- Job: the lowest plate of a drone's hub. It ties six arm floors together and carries two battery trays.
- Datum: hub centre, x along the first arm; arms every 60°. Their floors form a 360 mm disc above.
- Arm ties, 3.6 × 1.2 mm like the trays' ties, each pass a pair of holes 18 mm apart, at radii 79 and 166 on each arm.
- A 139 mm guide ring stands in the centre with 0.5 mm of radial play.
- Trays, in axes turned 22°: wall tabs 24 × 4 at (±67, 111) and (±164, 0), long in y; end tabs 24 × 4 at (±115.5, −89), long in x. Ties straddle the walls, 9 mm apart, at (±67, ±62) and (±164, ±30).
- Screw heads, 5.7 mm: (±54, 152), (±29.5, 110.5). Closed floor under the circuit board there, x ±62, y 88 to 172.
- Hook tape, 20 × 64, lies radially at radius 118, at 112° and 292°, on the underside. It takes the two straps that come down through the bore and hold the seed hopper.
- Loads: 100 N down per tray, at full thrust with the hopper empty; 570 N up in a landing; 100 N up at the bore's edge from each hopper strap.
- Outdoors, dew and ash. 20 a year.

Everything here is a flat pattern of holes in one plane, so I laser-cut it from 4 mm exterior-glued birch plywood; 20 a year justify no tooling. In a bare plate dew would soak in at the cut edges, swell it and part its layers, so it is sealed with two coats of lacquer, edges and tie holes too. Only the glued faces are masked and stay bare: the top where the arm floors lie, the walls of the tab slots, and the underside where the trays' walls and ends stand. The hook tape is stuck on the lacquer.

The disc is 360 mm across, like the floors it joins. Its bore is 140 mm, which leaves the 139 mm ring its 0.5 mm all round. Tab slots are 4.2 mm wide and 24.2 mm long, so 4 mm tabs enter by hand and glue fills the rest. Tie holes are 5 mm. The screw heads sit in 8 mm holes, which lets them bear on the floor above.

The rest of the plate is lightened in rings of openings, set out on twelve spokes 10 mm wide. An opening is left out wherever it would come within 2 mm of a slot, a tie hole, the board's area or the hook tape. The plate therefore stays solid beside the trays' joints, where the 570 N landing load enters, and gives the tape a whole surface.

CAD program (build123d, mm):

```python
"""Lattice."""

import math
from build123d import *

PLY = 4  # birch, exterior glue; two coats of lacquer, but none on glued faces or in the tab slots
PLAY = 0.2  # tab in slot
ARMS = 6
SECTOR = 360 // ARMS
WINDOW_R = 3
HUB_R = 180
HUB_BORE_R = 70  # passes the hopper's outlet, and holds its guide ring
SPOKES, SPOKE_W = 12, 10
LATTICE_RINGS = (86, 114, 122, 149)  # edges of the two inner rows of openings
RIM_SLOT_AT, RIM_SLOT_W, RIM_SLOT_ANGLE = 164, 16, 6
TIE_HOLE = 5
TIE_PITCH = 18
LATTICE_TIES = (79, 166)
HOPPER_STRAP_ANGLE = 112  # the hopper's two straps lie between the trays
TRAY_TURN = HOPPER_STRAP_ANGLE - 90
PACK = (90, 196, 52)
PACK_Y = 13
PACK_PLAY = 1.5
PAD, PAD_SQUEEZE = (40, 3, 40), 1
TRAY_W = PACK[0] + 2 * PACK_PLAY
TRAY_AT = 115.5
TRAY_WALLS = (TRAY_AT - (TRAY_W + PLY) / 2, TRAY_AT + (TRAY_W + PLY) / 2)
TRAY_BACK = PACK_Y - PACK[1] / 2 - PAD[1] + PAD_SQUEEZE
TRAY_TABS, TRAY_TAB, TRAY_TIES, TRAY_TIE_PITCH = (111, 0), 24, (62, 30), 9  # places along the inner and the outer wall
STRAP_W = 20
PATCH, PATCH_AT = (STRAP_W, 64, 1.5), 118  # hook tape under the lattice, for the hopper's straps
BOARD_CORNERS = [(23.5, -42), (62, 24), (62, 34), (40, 42)]
BOARD_R = 3
BOARD_AT = 130
BOARD_HOLES = [(side * x, y) for side in (1, -1) for x, y in ((54, 22), (29.5, -19.5))]


def rounded(corners, radius):
    with BuildSketch(mode=Mode.PRIVATE) as shape:
        with BuildLine():
            Polyline(*corners, close=True)
        make_face()
        fillet(shape.vertices(), radius)
    return shape.sketch


def tie_holes(*places, pitch=TIE_PITCH):
    return [place * Pos(0, side * pitch / 2) for place in places for side in (1, -1)]


def board_outline(margin=0):
    with BuildSketch(mode=Mode.PRIVATE) as shape:
        add(rounded([*BOARD_CORNERS, *[(-x, y) for x, y in reversed(BOARD_CORNERS)]], BOARD_R))
        if margin:
            offset(amount=margin)
    return shape.sketch


TRAY_TIE_PLACES = [Rot(0, 0, TRAY_TURN + turn) * Pos(x, side * y) * Rot(0, 0, 90) for turn in (0, 180) for x, y in zip(TRAY_WALLS, TRAY_TIES) for side in (1, -1)]
HUB_TIES = [Rot(0, 0, SECTOR * k) * Pos(r, 0) for k in range(ARMS) for r in LATTICE_TIES]
BOARD_SCREWS = [Vector(x, BOARD_AT + y) for x, y in BOARD_HOLES]


def lattice_cuts():
    """What takes the ties, the trays' tabs and the heads of the board's screws"""
    with BuildSketch(mode=Mode.PRIVATE) as cuts:
        with Locations(tie_holes(*HUB_TIES) + tie_holes(*TRAY_TIE_PLACES, pitch=TRAY_TIE_PITCH)):
            Circle(TIE_HOLE / 2)
        with Locations(BOARD_SCREWS):
            Circle(4)
        with Locations([Rot(0, 0, TRAY_TURN) * Pos(side * x, y) for side in (1, -1) for x, y in zip(TRAY_WALLS, TRAY_TABS)]):
            Rectangle(PLY + PLAY, TRAY_TAB + PLAY)
        with Locations([Rot(0, 0, TRAY_TURN) * Pos(side * TRAY_AT, TRAY_BACK - PLY / 2) for side in (1, -1)]):
            Rectangle(TRAY_TAB + PLAY, PLY + PLAY)
    return cuts.sketch


a, b, c, d = LATTICE_RINGS
half = 180 / SPOKES
edge = lambda x: x * math.tan(math.radians(half)) - SPOKE_W / 2 / math.cos(math.radians(half))
inner = rounded([(a, -edge(a)), (b, -edge(b)), (b, edge(b)), (a, edge(a))], WINDOW_R)
outer = rounded([(c + 2, 0), (d, -edge(d) + SPOKE_W / 2), (d, edge(d) - SPOKE_W / 2)], WINDOW_R)
spoke = rounded([(c, -edge(c) + SPOKE_W / 2), (d - 2, 0), (c, edge(c) - SPOKE_W / 2)], WINDOW_R)
rim = SlotArc(Edge.make_circle(RIM_SLOT_AT, start_angle=-RIM_SLOT_ANGLE, end_angle=RIM_SLOT_ANGLE), RIM_SLOT_W)
openings = [Rot(0, 0, half * k) * shape for k in range(2 * SPOKES) for shape in ((spoke, rim) if k % 2 else (inner, outer))]
cuts = lattice_cuts()
whole = [cuts, Pos(0, BOARD_AT) * board_outline(), *[Rot(0, 0, TRAY_TURN + turn) * Pos(0, PATCH_AT) * Rectangle(*PATCH[:2]) for turn in (0, 180)]]
openings = [shape for shape in openings if min(shape.distance_to(other) for other in whole) > PLY / 2]  # none at a cut, under the board or at the hook tapes
with BuildPart() as lattice:
    with BuildSketch():
        Circle(HUB_R)
        Circle(HUB_BORE_R, mode=Mode.SUBTRACT)
    extrude(amount=PLY)
    with BuildSketch():
        add([cuts, *openings])
    extrude(amount=PLY, mode=Mode.SUBTRACT)

result = lattice.part
```
